- Protects a painted steel bracket on a telescopic boom where moving hoses rub on its face.
- The bracket is an upright plate 48 mm wide with two M6 threads on its centre line, 30 mm apart. Take the lower thread as datum. The plate's top edge is 49 mm above it.
- Hoses 28 and 32 mm thick brush across the face as the boom extends.
- A sheet guard slides past close outside the bracket. Its lower edge is 47 mm above the datum, and the part must stay below it.
- Forces are slight, but the rubbing goes on for years, with grit on the hoses.
- Replaceable with a hex key; 120 a year.

This is a wearing piece, so it should be cheap, hard to wear through and quick to change. A flat shield of 6 mm S355, laser-cut and zinc-plated, does that. There is no paint on it for the hoses to scrape off.

It is 52 mm wide, 2 mm more than the bracket on each side, so from about 5 to 43 mm above the lower screw the hoses meet the shield's edge before the bracket's corner. Further down the shield narrows, and the bracket's corners are bare. The top ends 44 mm above the lower screw, which leaves 3 mm under the sliding guard. The bracket's top 5 mm stays bare, with only its paint against a hose that comes over the top, because the guard leaves no room for the shield there.

At the bottom the outline runs to a blunt point with a 12 mm radius, and the other corners are rounded by 5 and 6. A hose coming from below is led aside instead of hanging on a square edge. Left square as the laser cuts it, the rim of the outer face would cut into hoses that are dragged over it for years, so it is rounded to a 2 mm radius all round, before plating. The rim of the back is rounded alike, so that the shield can't be fitted with a sharp edge outward. Two 6.6 mm holes take the M6 screws.

The model, in CadQuery:

```python
"""Cheek cap. Z is up; the origin lies 17 mm above the lower screw, in the middle of the thickness."""

import cadquery as cq

LIGHT = 6
CLEAR = {3: 3.4, 4: 4.5, 5: 5.5, 6: 6.6, 8: 9, 10: 11, 12: 13.5, 16: 17.5, 20: 22}
CHEEK_SCREWS = [(0, -17), (0, 13)]


def make_cheek_cap():
    # A zinc-plated shield that takes the rub of the hoses off the bracket's painted face
    outline = (
        cq.Sketch()
        .polygon([(-26, 27), (-26, -10), (0, -34), (26, -10), (26, 27), (-26, 27)])
        .vertices("<<Y[1]").fillet(6).reset()
        .vertices(">Y").fillet(5).reset()
        .vertices("<Y").fillet(12).reset()
    )
    part = cq.Workplane("XZ", origin=(0, LIGHT / 2, 0)).placeSketch(outline).extrude(LIGHT)
    # The rims of both faces are rounded, so that either can take the hoses
    part = part.faces("<Y or >Y").edges().fillet(2)
    return (
        part.faces("<Y").workplane(origin=(0, 0, 0))
        .pushPoints(CHEEK_SCREWS)
        .hole(CLEAR[6])
    )


result = make_cheek_cap()
```
